A frame-shaped plastic case holds a 13.56 MHz loop antenna that travels past library shelves. It needs a cover on the side away from the books.

Datum: centre of the case; x across, z up.

- Case: 296 × 306 mm outside, corners of 9 mm. Its opening spans x = ±94, z = −108 to 100, with a tab from above that tapers from x = ±94 at z = 100 to x = ±58 at z = 55. The opening's corners are rounded by 14 mm at the bottom, 7 at the top and 12 on the tab. Walls are 2.5 mm. Screw posts 10 mm across can stand wherever there is room.
- Circuit board inside: outer edge x = ±141, z = −146 to 126; inner edge x = ±116, z = −126 to 100.
- A metal yoke is screwed through the cover with M4 at x = ±107.5, z = −40 and 86. It is a 6 mm plate that lies on the cover's side bars and across its upper bar, up to z = 120, with its own holes for the upper two plugs.
- Plugs pass at (36, 108), (−16, 82) and (100, −135), needing holes of 14, 20 and 12 mm. A trimmer at (42, 122.5) must be adjustable with the case closed.
- 120 a year.

A metal lid would be a closed ring beside the loop and short its field, so the lid is plastic. The yoke is open at the bottom and closes no ring. A flat 3 mm ABS sheet is routed: outline, opening and every hole come from one clamping with a 3 mm cutter, without a mould. A laser would melt the edges of ABS and give off hydrogen cyanide.

The lid follows the case's outline inside and out. The yoke's four screws already clamp its side bars. Six more close the rest: two in the upper bar at x = ±100, z = 134, and four in the lower bar at x = ±42 and ±104, z = −118.

Those places follow from the board. Below, a 10 mm post fits between the board's edge at z = −126 and the case wall at −110.5. Above, it fits over the board's edge at 126. The lower bar's screws are at most 84 mm apart. The upper bar's are 200 mm apart, but the yoke's plate lies across it between them and holds it down.

All ten screw holes are 4.5 mm. The three cable holes let the plugs through, and a 3.5 mm hole reaches the trimmer.

The part in CadQuery (millimetres):

```python
"""Antenna lid. Its outer face is at y = 0, and the case lies toward +y."""

import cadquery as cq

CLEAR = {3: 3.4, 4: 4.5, 5: 5.5, 6: 6.6, 8: 9}
ANTENNA = (296, 306, 26)
LID_T = 3
ANTENNA_WINDOW = [(94, -108, 14), (94, 100, 7), (58, 55, 12)]
YOKE_HOLES = [(x, z) for x in (-107.5, 107.5) for z in (-40, 86)]
LID_HOLES = [(-100, 134), (100, 134), *[(x, -118) for x in (-104, -42, 42, 104)]]
HEAD_PORTS = {"coax": (36, 108, 14), "camera": (-16, 82, 20), "lamp": (100, -135, 12)}  # x, z, hole; each passes its push-on plug
TRIMMER = (42, 122.5, 3.5)  # the loop is tuned through a hole in the lid


def both_sides(half):
    """The right half of a symmetric outline, and its mirror image."""
    return half + [(-p[0], *p[1:]) for p in reversed(half)]


outline = both_sides(ANTENNA_WINDOW)
window = cq.Workplane("XZ").polyline([p[:2] for p in outline]).close().extrude(-LID_T)
for x, z, r in outline:
    corner = cq.selectors.NearestToPointSelector((x, LID_T / 2, z))
    window = window.edges("|Y").edges(corner).fillet(r)

lid = (
    cq.Workplane("XZ")
    .rect(ANTENNA[0], ANTENNA[1])
    .extrude(-LID_T)
    .edges("|Y")
    .fillet(9)
    .cut(window)
    .copyWorkplane(cq.Workplane("XZ"))
    .pushPoints(YOKE_HOLES + LID_HOLES)
    .hole(CLEAR[4])
)
for x, z, d in (*HEAD_PORTS.values(), TRIMMER):
    lid = lid.copyWorkplane(cq.Workplane("XZ")).pushPoints([(x, z)]).hole(d)

result = lid
```
